In a dog ball launcher two wheels, each with a soft tyre 60 mm across and 20 mm wide, grip a ball and throw it; this hub carries one tyre, runs at up to 6,500 rpm and has to store energy, since the pair gives each ball 1.4 J faster than the motors can. Heights count from the wheel's middle: below, a motor's boss ends at -13.3 mm and its 2.3 mm shaft, flatted to 2 mm, at -3.3 mm, while above, a ball bearing of 5 x 11 x 5 mm sits from 17 to 22 mm. The ball pushes sideways on the tread with 50 N, the motor turns with up to 0.013 N m, and 100,000 hubs are needed a year.

Stiffness between two supports and mass far out decide this part. Glass-filled nylon, PA6-GF30, gives both in one moulding that parts at the middle of the rim.

The rim is 50 mm across, 20 mm wide and 3.2 mm thick: it is the flywheel. A 2.6 mm web and six spokes join it to a slim stem.

The lower bore is 2.27 mm with a flat, pressed on about 8.5 mm of shaft, and the flat drives it. It starts 0.8 mm above the motor's boss with a short lead-in, so only about 1.4 mm of shaft is left free to bend. The upper end is a journal that tapers from 5.09 to 4.99 mm and wedges into the bearing up to a shoulder.

At full speed a tyre of about 17 g at 28 mm radius pulls outward with 0.017 × 0.028 × 681² = 220 N. Twelve T-shaped keys hold it, about 18 N each. Their heads are 5.4 mm wide on 1.8 mm necks.

The part in CadQuery (millimetres):

```python
"""Wheel hub."""

import math
import cadquery as cq

TYRE_W = 20
HUB_D = 50
HUB_KEYS = 12
HUB_RIM, HUB_WEB, SPOKE_W = 3.2, 2.6, 12  # the rim is the flywheel
CUP_TOP = 23
CUP_FLOOR = -12
CUP_FLOOR_T = 2.5
SLEEVE_LIP = 1
MOTOR_LAND_H = 0.8
BEARING = (5, 11, 5)  # 685: bore, outside, width
LEAD_IN = 0.5
MOTOR_Z = CUP_FLOOR - CUP_FLOOR_T - MOTOR_LAND_H
BEARING_Z = CUP_TOP - SLEEVE_LIP - BEARING[2]
MOTOR_SHAFT = 2.3
MOTOR_FLAT = 2
MOTOR_SHAFT_L = 12
MOTOR_BOSS_H = 2


def tan(degrees):
    return math.tan(math.radians(degrees))


def pillar(d, start, end, draft=1):
    """A round of diameter d at height start that widens by its draft toward height end."""
    sizes = [d / 2, d / 2 + abs(end - start) * tan(draft)][::1 if end > start else -1]
    return cq.Workplane(obj=cq.Solid.makeCone(*sizes, abs(end - start), cq.Vector(0, 0, min(start, end))))


def block(places, length, width, start, end, draft=0.6):
    """At each of the places, a block of that length and width at height start that narrows by its draft toward height end."""
    less = abs(end - start) * tan(draft)
    solid = (
        cq.Workplane("XY", origin=(0, 0, start))
        .rect(length, width)
        .workplane(offset=end - start)
        .rect(length - 2 * less, width - 2 * less)
        .loft(ruled=True)
        .val()
    )
    return places.eachpoint(lambda loc: solid.moved(loc))


def turned(*profile):
    """The profile of radii and heights, revolved about the Z axis."""
    return cq.Workplane("XZ").polyline(profile).close().revolve(360, (0, 0, 0), (0, 1, 0))


def make_wheel_hub():
    r, half, foot, shaft_end = HUB_D / 2, TYRE_W / 2, MOTOR_Z + MOTOR_BOSS_H + 0.8, MOTOR_Z + MOTOR_SHAFT_L
    rim, web = r - HUB_RIM, HUB_WEB / 2
    hub = turned((0, foot), (3, foot), (3.2, -web), (rim, -web), (rim + 0.15, -half), (r - 0.15, -half), (r, 0), (r - 0.15, half), (rim + 0.15, half), (rim, web),
                 (3.3, web), (3.1, BEARING_Z), (0, BEARING_Z))
    hub = hub.union(pillar(BEARING[0] + 0.09, BEARING_Z, BEARING_Z + BEARING[2], -0.55))  # wedges into the bearing, up to its shoulder
    hub = hub.faces(">Z").edges().chamfer(0.4)
    for side in (1, -1):
        keys = cq.Workplane("XY").polarArray(r, 0, 360, HUB_KEYS)
        hub = hub.union(block(keys, 3.4, 1.8, 0, side * (half - 2)))
        heads = cq.Workplane("XY").polarArray(r + 1.9, 0, 360, HUB_KEYS)
        hub = hub.union(block(heads, 1.3, 5.4, 0, side * (half - 2)))  # T-shaped keys, so that the tyre can't swell off at speed
        spokes = cq.Workplane("XY").polarArray((r + 1) / 2, 0, 360, 6)
        hub = hub.union(block(spokes, r - 4, 1.4, 0, side * SPOKE_W / 2))  # spokes
    hub = hub.cut(pillar(2.2, shaft_end + 2, BEARING_Z + BEARING[2], 0.55))
    shaft = (
        cq.Workplane("XY", origin=(0, 0, foot))
        .circle(MOTOR_SHAFT / 2 - 0.015)  # pressed home on the shaft: the flat drives it, and the bearing keeps it on
        .extrude(shaft_end - foot)
    )
    flat = cq.Workplane("XY", origin=(0, MOTOR_FLAT - MOTOR_SHAFT / 2, foot)).box(3, 1, shaft_end - foot, centered=(True, False, False))
    hub = hub.cut(shaft.cut(flat))
    return hub.cut(pillar(1.2, foot + 2 * LEAD_IN + 0.2, foot, 41))  # leads the shaft in, past its flat too


result = make_wheel_hub()
```
